- Hollow shaft of a robot joint's motor. It drives a 100:1 gear at up to 3,000 rpm, and a fixed brake stops it with 1.2 N m.
- A Ø15 tube with the joint's leads passes through it without touching. The motor is slid on along this tube.
- Along z, from the gear's rear face:
  - wave generator: Ø35 socket from −2 to 0, four M2.5 screws on Ø27 reaching 4 mm in;
  - wear sleeve, bore 35, 0.4 to 4.9;
  - bearing 35 × 47 × 7 from 6.5, which takes thrust both ways; a 1.5 mm snap ring for a Ø34 groove is available;
  - rotor, bore 40, 18 to 40, bonded;
  - bearing 25 × 37 × 7 from 42;
  - brake disc, 55.6 to 71.4, bore 24 with flats 22.4 apart, free to slide;
  - encoder ring, bore 22, 74 to 77, bonded.
- 900 a year.

Through the gear the joint feels this shaft's inertia 100² = 10,000 times over. Steel would weigh almost three times as much, so the shaft is 7075-T6, turned from bar and hard anodised, because the brake disc slides on it.

- The diameters step down from rotor to encoder, so rotor, rear bearing, disc and ring all slide on from the rear. A Ø43 step stops the rotor.
- The front bearing sits between a collar and the snap ring, which hold it against thrust both ways. Both bearing seats are 0.01 mm oversize.
- The first 10 mm are bored to only 15.6 mm. The 0.3 mm gap that this leaves guides the motor along the tube. The rest is drilled to 19 mm, for weight and clearance.
- Two milled flats, 22.35 mm apart, drive the disc with 0.05 mm of play. The wall under them is still 1.7 mm.

The part in build123d (millimetres):

```python
"""Large motor shaft. The gear's rear face is at z = 31."""

import math
from types import SimpleNamespace
from build123d import *

SEAM = 3
WALL = 3.5  # cast walls
GUSSET = 2
BREAK = 0.3  # broken edges
LEAD = 0.5  # lead-in of pilots and seats
PLAY = 0.05  # a pilot is so much under its bore
GLUE_GAP = 0.05  # on the diameter of a bonded seat
TIGHT = 0.01  # a shaft's bearing seats, k5
PITCH = {2.5: 0.45, 3: 0.5, 4: 0.7, 6: 1}
FLANGE_T = 4  # output flange
TUBE_WALL = 1
GEAR_FACE = FLANGE_T - SEAM / 2
BULKHEAD_T = 5  # under the gear screws
HEAD_ROOM = 3.5  # for the gear screws' heads
SEAL_W = 4
TUBE_GAP, TUBE_GAP_L = 0.3, 10  # the motor shaft's narrow bore, which guides the motor down the centre tube
CAM_SEAT = 2
CAM_SCREW = 2.5
CAM_THREAD = 5.5
PLATE_T, PLATE_SPIGOT = 6, 2  # rear plate
RING_H = 5
RING_HUB = 3
HEAD_GAP, HEAD_T = 0.6, 2.4  # encoder read head
TUBE_BEARING, BEARING_FLANGE = (17, 23, 4), (24.5, 0.8)  # F6703
CARRIER_T = 3
STANDOFF_L = 6
SKIRT = 5.5
RIM_GAP = 1.5


def joint_size(**given):
    """The named sizes of one joint, and the levels along z that follow from them."""
    s = SimpleNamespace(**given)
    s.neck_od = s.od - 2
    s.neck_face = s.neck - SEAM / 2
    s.end = s.length - s.cap_h
    s.mouth = s.od - 6
    s.flange_od = s.mouth - 2
    s.cap_thread = s.mouth - 3
    s.inside_gussets = s.od / 2 - WALL - GUSSET - 1
    s.gear_back = GEAR_FACE + s.gear_w
    s.seat = s.gear_back + BULKHEAD_T + HEAD_ROOM
    s.casing_od = s.stator_od + 4
    s.collar_od = s.stator_od + 9.5
    s.plate_pcd = s.stator_od + 5
    s.tie_pcd = s.stator_od + 14
    s.front_bearing_z = s.gear_back + SEAL_W + 2.5
    s.floor = s.front_bearing_z + s.front_bearing[2] + LEAD
    s.stack_z = s.floor + 1 + s.winding
    s.casing_end = s.stack_z + s.stack + s.winding + 1 + PLATE_SPIGOT
    s.rear_bearing_z = s.stack_z + s.stack + 4
    s.plate_top = s.casing_end + PLATE_T
    s.brake_top = s.plate_top + s.brake_h
    s.flats_z = s.plate_top + 3
    s.carrier_z = s.plate_top + s.pillar
    s.carrier_top = s.carrier_z + CARRIER_T
    s.rim_top = s.end - SKIRT - RIM_GAP
    s.ring_z = s.carrier_z - HEAD_T - HEAD_GAP - RING_H
    s.tube_bearing_z = s.carrier_top + BEARING_FLANGE[1] - TUBE_BEARING[2]
    s.tube_end = s.carrier_top + LEAD
    s.board_z = s.carrier_z + STANDOFF_L
    s.brake_seat = s.rear_bearing[0] - 1
    s.flats = s.brake_seat - 1.6
    s.ring_seat = s.rear_bearing[0] - 3
    s.tube_bore = s.tube_od - 2 * TUBE_WALL
    s.snap_z = s.front_bearing_z - s.snap_ring[1] - 0.1
    s.gap_end = s.gear_back - CAM_SEAT + TUBE_GAP_L
    s.plate_bore = s.rear_bearing[1] - 4
    return s


LARGE = joint_size(
    name="Large", od=102, length=148, cap_h=17, cap_edge=2.5, cap_bevel=None, cross=65, neck=58, blend=5,
    neck_t=8, pilot=74, nose=52, pocket=(50, 18), service=(0, 180),
    gear=20, gear_od=90, gear_w=28.5, outer_w=19, outer_pcd=84, outer_n=12, ring_od=70, ring_pcd=62, ring_n=16,
    race=74, teeth=50.8, cam_bore=21, cam_pcd=27, gear_oring=74, output_screw=30,
    stator_od=70, stack=18, winding=5, air_gap=51, rotor_bore=40, shaft_bore=19, tube_od=15,
    front_bearing=(35, 47, 7), rear_bearing=(25, 37, 7), seal_od=42, sleeve=4.5, snap_ring=(34, 1.5, 2.3),
    wave_strip=0.5, wave_free=3,  # the wave washer's thickness and free height
    plate_od=92, tie_length=50, brake_od=56, brake_h=19, brake_pcd=49, brake_screw=25,
    pillar=30, lead=1.8, rated=60, peak=107)  # rated lies under the gear's limit for average torque, 64 N m
UP = (Align.CENTER, Align.CENTER, Align.MIN)
DOWN = (Align.CENTER, Align.CENTER, Align.MAX)
FLIP = Rot(180, 0, 0)


def section(*points):
    """Half section in the XZ plane from (r, z) or (r, z, edge): a positive edge is a chamfer, a negative one a radius."""
    with BuildSketch(Plane.XZ) as sketch:
        with BuildLine():
            Polyline(*[p[:2] for p in points], close=True)
        make_face()
        for r, z, edge in (p for p in points if len(p) == 3):
            corner = sketch.vertices().sort_by_distance((r, z, 0))[0]
            chamfer(corner, edge) if edge > 0 else fillet(corner, -edge)
    return sketch.sketch


def band(bore, outside, z0, z1, edge=None):
    """Half section of a plain ring."""
    edge = (edge,) if edge else ()
    return section((bore / 2, z0, *edge), (outside / 2, z0, *edge), (outside / 2, z1, *edge), (bore / 2, z1, *edge))


def on_circle(pcd, count, first=0, z=0):
    return [Rot(0, 0, first + k * 360 / count) * Pos(pcd / 2, 0, z) for k in range(count)]


def tap_holes(places, d, depth):
    """Tapped holes, drilled four pitches deeper than their thread."""
    with Locations(*places):
        Cylinder(d / 2, depth, align=DOWN, mode=Mode.SUBTRACT)
        Cylinder((d - PITCH[d]) / 2, depth + 4 * PITCH[d], align=DOWN, mode=Mode.SUBTRACT)


def cam_places(s, z):
    return on_circle(s.cam_pcd, 4, 45, z)


def motor_shaft_section(s):
    bore, front, rear, seat = s.shaft_bore / 2, (s.front_bearing[0] + TIGHT) / 2, (s.rear_bearing[0] + TIGHT) / 2, (s.rotor_bore - GLUE_GAP) / 2
    start, collar, rotor, end = s.gear_back - CAM_SEAT, s.front_bearing_z + s.front_bearing[2], s.stack_z - 2, s.ring_z + RING_HUB
    brake, ring = (s.brake_seat - PLAY) / 2, (s.ring_seat - GLUE_GAP) / 2
    gap = s.tube_od / 2 + TUBE_GAP
    step = s.gap_end + (bore - gap) * math.tan(math.radians(20))  # the drill's point
    return section((bore, step), (gap, s.gap_end), (gap, start, BREAK), (front, start, LEAD), (front, collar), (front + 1, collar), (front + 1, collar + 1.5), (seat + 1.5, collar + 1.5),
                   (seat + 1.5, rotor), (seat, rotor), (seat, s.rear_bearing_z - 1.5, LEAD), (rear + 1, s.rear_bearing_z - 1.5), (rear + 1, s.rear_bearing_z),
                   (rear, s.rear_bearing_z), (rear, s.flats_z - 1), (brake, s.flats_z), (brake, s.ring_z, BREAK), (ring, s.ring_z),
                   (ring, end, BREAK), (bore, end, BREAK))


L = LARGE
s = L

with BuildPart() as shaft:
    revolve(motor_shaft_section(s), Axis.Z)
    revolve(band(s.snap_ring[0], s.rotor_bore, s.snap_z, s.front_bearing_z), Axis.Z, mode=Mode.SUBTRACT)
    tap_holes([p * FLIP for p in cam_places(s, s.gear_back - CAM_SEAT)], CAM_SCREW, CAM_THREAD)
    with Locations(*on_circle(s.flats - PLAY + 4, 2, 0, s.flats_z)):  # two flats drive the brake disc
        Box(4, s.brake_seat, s.ring_z - s.flats_z, align=UP, mode=Mode.SUBTRACT)

result = shaft.part
```
